- Four posts hold a quadcopter's cover 27.5 mm above its upper plate.
- Datum: lower end, z up.
- From below, an M2.5 x 6 screw comes through a 2 mm plate. From above, another comes through 1.2 mm of cover, or 2.7 mm at the two rear posts.
- The axis is 3 mm from the cover's side edge, and the post shouldn't stand out beyond it.
- The cover also bears a small mast: allow 7 N sideways at the top, on a single post at worst.
- The lid comes off for every repair, so the threads see regular use.
- 2,000 a year; the posts are in plain view.

The edge allows up to 6 mm; 4.5 mm is enough. With 7 N on one post, the foot bends with 7 x 27.5 = 193 N mm. Around the tapped hole the section modulus is 8.1 mm³, so the stress is 24 MPa, far below yield for 6061-T6.

Drawn bar of 4.5 mm, where it can be had, needs no turning outside. The post is sawn off, then both ends are faced and tapped on the lathe. Facing matters, since four equal lengths keep the cover flat. Red anodising finishes the visible surface.

Each end has its own blind hole, drilled 8 mm and threaded 6.5 mm deep. The screws enter by 3.3 to 4.8 mm, so none reaches the end of its thread, and the middle stays solid. The outer edges are broken by 0.2 mm, and the thread mouths are chamfered to start screws easily.

The part in CadQuery (millimetres):

```python
"""Canopy post."""

import math
import cadquery as cq

M2, M25, M3 = 2, 2.5, 3
PITCH, DRILL_POINT = {M2: 0.4, M25: 0.45, M3: 0.5}, 118
EDGE_BREAK, MOUTH = 0.2, 0.15
SPACER_D = 4.5
POST = 27.5
POST_THREAD, POST_DRILL = 6.5, 8


def tapped_hole(d, thread, drilled):
    """The room of a blind tapped hole, from its mouth at z = 0 upward."""
    core = (d - PITCH[d]) / 2
    point = drilled + core / math.tan(math.radians(DRILL_POINT / 2))
    return (
        cq.Workplane("XZ")
        .polyline([(0, 0), (d / 2 + MOUTH, 0), (d / 2, MOUTH), (d / 2, thread), (core, thread), (core, drilled), (0, point)])
        .close()
        .revolve(360, (0, 0, 0), (0, 1, 0))
    )


hole = tapped_hole(M25, POST_THREAD, POST_DRILL)
post = (
    cq.Workplane("XY")
    .circle(SPACER_D / 2)
    .extrude(POST)
    .edges("%CIRCLE")
    .chamfer(EDGE_BREAK)
    .cut(hole)
    .cut(hole.rotate((0, 0, 0), (1, 0, 0), 180).translate((0, 0, POST)))
)

result = post
```
